Our hand-worked 6 kV switch needs a sprung contact that serves in three places on each pole: it receives the main blade, it holds that blade's hinge, and it receives the earthing blade. That makes 18 per station and 1080 a year, so one design should do for all.

It stands on a flat aluminium bar 40 mm wide and is held by one M10 bolt with a 23 mm washer. Measure from the bolt's axis and the bar's face. The blade is copper, 6 mm thick and 30 mm wide, and runs parallel to the bar on edge. Its centre line is 36 mm above the face, and the middle of the contact is 32.5 mm along the bar. At the hinge an M8 bolt crosses the blade at that point. Elsewhere the blade swings in from above.

Load current is 6.1 A, but a fault can reach 16 kA peak. Air runs from -45 to +40 °C.

The contact must conduct and also stay springy, which soft copper would not. Age-hardened CuCr1Zr strip does both. The jaw is cut from 1.5 mm strip and folded. Bare copper on the aluminium bar would corrode in damp air until the joint conducts badly, so the foot and tail are then tin-plated, about 10 µm thick. The tin holds about 0.5% bismuth, because pure tin can crumble in long frost. The legs stay bare where the blade rubs. Just before the jaw is bolted on, the bar's face is brushed bright and greased, as in any aluminium joint.

Two legs, 30 mm wide, stand 6 mm apart on the blade. Unloaded they lean in by 1.2° each, so the blade has to spread them and they press on it. They run straight from 22 to 46 mm above the bar, across most of the blade's width. Above that they flare to a mouth of about 12 mm, which guides in a 6 mm blade.

In a fault each leg carries half the current. Parallel currents attract. Thin wires 7.5 mm apart would do so with 2e-7 x 8000² / 0.0075 = 1.7 kN per metre; in legs 30 mm wide the current is spread, and about half of that is left, 0.8 kN per metre of leg. This helps the grip; the 16 kA is still to be tested.

An 8.2 mm hole through both legs takes the hinge bolt; the other places simply leave it empty. The tail carries the M10 bolt, and the legs begin 17.5 mm from its axis, clear of the washer.

The part in CadQuery (millimetres):

```python
"""Contact jaw, drawn as its legs stand on the blade; free, each leans in by 1.2 degrees."""

import math

import cadquery as cq

JAW_T = 1.5  # bare strip; the foot and tail are tin-plated after folding, against the aluminium bar
JAW_W = 30
JAW_H = 52
JAW_OFF = 32.5
CONTACT_UP = 36
BLADE_T = 6
CLEAR = {4: 4.5, 5: 5.5, 6: 6.6, 8: 9, 10: 11, 12: 13.5}
Z = cq.Vector(0, 0, 1)


def round_bends(sheet, corners, radius):
    """Round the edges along y that stand on the given (x, z) corners."""
    return (
        sheet.edges("|Y")
        .filter(lambda e: any(math.hypot(e.Center().x - p.x, e.Center().z - p.y) < 0.01 for p in corners))
        .fillet(radius)
    )


def fold(line, t, start, end, radius):
    """Sheet folded along a line in xz; the metal lies to its left. The radius is the inside one."""
    points = [cq.Vector(*p) for p in line]
    ways = [(b - a).normalized() for a, b in zip(points, points[1:])]
    near, far, inside, outside = [], [], [], []
    for point, a, b in zip(points, ways[:1] + ways, ways + ways[-1:]):
        shifted = point + Z.cross(a + b) * (t / (1 + a.dot(b)))
        turn = a.cross(b).z
        near.append(point)
        far.append(shifted)
        if abs(turn) > 1e-9:
            inside.append(shifted if turn > 0 else point)
            outside.append(point if turn > 0 else shifted)
    sheet = (
        cq.Workplane("XZ", origin=(0, end, 0))
        .polyline(near + far[::-1])
        .close()
        .extrude(end - start)
    )
    sheet = round_bends(sheet, inside, radius)
    return round_bends(sheet, outside, radius + t)


def lyre(leg, t):
    """A sprung contact on z = 0: two legs JAW_OFF along y from the bolt in its tail; leg is the outside of one."""
    legs = fold([(-x, z) for x, z in leg[::-1]] + leg, t, JAW_OFF - JAW_W / 2, JAW_OFF + JAW_W / 2, radius=2)
    tail = (
        cq.Workplane("XY")
        .box(21, JAW_OFF + 14, t, centered=(True, False, False))
        .translate((0, -14, 0))
        .edges("|Z and <Y")
        .fillet(4)
    )
    bolt = cq.Workplane("XY").circle(CLEAR[10] / 2).extrude(t)
    pivot = cq.Workplane("YZ").center(JAW_OFF, CONTACT_UP).circle(8.2 / 2).extrude(20, both=True)
    return legs.union(tail).cut(bolt).cut(pivot)


height = JAW_H

neck = BLADE_T / 2 + JAW_T

result = lyre([(15, 0), (15, 9), (neck, 22), (neck, height - 6), (neck + 3, height - 1)], JAW_T)
```
